- Where a robot's upper arm is screwed to its shoulder, a ring of screw heads lies open to spatter and dust. This part covers them and closes the step down to the arm.
- Measured from the shoulder housing's rim, the arm's root flange is 141.9 mm across up to 6 mm. Twelve M5 cap heads stand on it to 11 mm, on a 128 mm circle. The arm above is 116 mm across.
- The housing beside it is 149 mm across.
- It goes on after the screws, when the elbow housing is already fixed to the arm's far end but the forearm is not. That housing measures about 143 × 116 mm across the arm.
- It must stay put in every attitude, and uncover the screws for service without tools.
- 1,500 a year.

A rigid ring would have to be split to pass the elbow housing, and would then need fasteners. A soft one can stretch. The housing's outline is 2 × (143 + 116) = 518 mm round and the collar's smallest bore 355 mm, so it stretches by 46% on the way. Silicone allows that and stands up to stray spatter. It is moulded in one piece.

It holds by its own tension. The band's bore is 139 mm on a 141.9 mm flange, and the lip's is 113 mm on the 116 mm arm: 2 to 3% of stretch at each end.

The band is about 5 mm thick and 17 mm high. Its full bore runs to 15 mm, 4 mm above the screw heads. From there a cone closes in to the lip, which grips the arm from 26 to 30 mm. Two edges can collect dust: the lip's, which stands 3.5 mm out from the arm, and the band's foot. Stretched over the flange, the band is about 153 mm across, so its foot stands about 2 mm out from the 149 mm housing. A 3 mm radius rounds the shoulder.

The part in CadQuery (millimetres):

```python
"""Root collar. Silicone; it is stretched over the root flange and hides its screws."""

import cadquery as cq

LEAD = 0.5
LARGE_SEAT_PILOT = 142
LARGE_D = 150
ARM_ROOT_D = 116
COLLAR_BAND, COLLAR_HEIGHT, COLLAR_STRETCH = 17, 30, 3

inner, lip = LARGE_SEAT_PILOT - COLLAR_STRETCH, ARM_ROOT_D - COLLAR_STRETCH
band_r = (LARGE_D - 0.6) / 2

# half section as (radius, z)
section = (
    cq.Sketch()
    .polygon([
        (inner / 2, 0),
        (LARGE_D / 2, 0),
        (band_r, COLLAR_BAND),
        ((ARM_ROOT_D + 4) / 2, COLLAR_HEIGHT),
        (lip / 2, COLLAR_HEIGHT),
        (lip / 2, COLLAR_HEIGHT - 4),
        (inner / 2, COLLAR_BAND - 2),
        (inner / 2, 0),
    ])
    .vertices("<Y")
    .chamfer(LEAD)
    .reset()
    .vertices(cq.selectors.NearestToPointSelector((band_r, COLLAR_BAND, 0)))
    .fillet(3)
    .reset()
)

result = cq.Workplane("XZ").placeSketch(section).revolve(360, (0, 0, 0), (0, 1, 0))
```
